- The adjustable pull link of a latch clamp: a closed end drops into a catch, and two threaded legs pass through a cross pin.
- Datum: the cross pin's axis and the link's centreline.
- Pin: 15.75 mm diameter, with 8.5 mm holes 26 mm either side of centre.
- Nuts on each leg: M8, a plain one 6.8 mm high on the catch side and a lock nut 9.2 mm high behind.
- Catch: 38 mm wide overall, with two 4 mm hooks centred 17 mm either side and slots 7.5 mm high.
- The closed end must sit anywhere from 95 to 125 mm from the pin.
- Load: 9.7 kN, shared by the hooks.
- Legs may stand out 65 mm behind the pin.
- Outdoors and damp. 100,000 a year.

Bending of the crossbar, not tension in the legs, sets the material. The threads see only 4,850 / 36.6 = 133 MPa. The hooks push 9 mm inside the legs, and the bends are estimated to reach 840 MPa, still to be tested. So the wire is 23MnB4, quenched and tempered to class 10.9, which yields at 940 MPa.

The wire is 7.14 mm, close to the M8 pitch diameter, so the threads can be rolled directly, and it enters the 7.5 mm slots. The bends have a 7 mm centreline radius. This leaves 38 mm of straight crossbar, just the width of the catch, so the hooks bear on straight wire.

Legs 148 mm long to the crossbar's axis let it sit up to 129 mm from the pin with the lock nuts fully on. The 72 mm of thread brings it in to 93 mm. Tips are chamfered 0.5 mm to start the nuts. Zinc plating comes last.

CAD program (CadQuery, mm):

```python
"""U-bolt, closed end up. z = 0 is at the leg tips, not at the cross pin's axis, which lies 23 to 53 mm above them."""

import cadquery as cq

THREAD = 8
THREAD_L = 72
WIRE = 25.4 * 9 / 32  # the stock size nearest the pitch diameter
LEGS, LOOP_L, LOOP_R, TIP_CHAMFER = 52, 148, 7, 0.5

path = (
    cq.Workplane("XZ")
    .moveTo(-LEGS / 2, 0)
    .lineTo(-LEGS / 2, LOOP_L - LOOP_R)
    .tangentArcPoint((-LEGS / 2 + LOOP_R, LOOP_L), relative=False)
    .lineTo(LEGS / 2 - LOOP_R, LOOP_L)
    .tangentArcPoint((LEGS / 2, LOOP_L - LOOP_R), relative=False)
    .lineTo(LEGS / 2, 0)
)
threads = cq.Workplane("XY").rarray(LEGS, 1, 2, 1).circle(THREAD / 2).extrude(THREAD_L)

bolt = (
    cq.Workplane("XY")
    .moveTo(-LEGS / 2, 0)
    .circle(WIRE / 2)
    .sweep(path)
    .union(threads)
    .faces("<Z")
    .edges()
    .chamfer(TIP_CHAMFER)
)

result = bolt
```
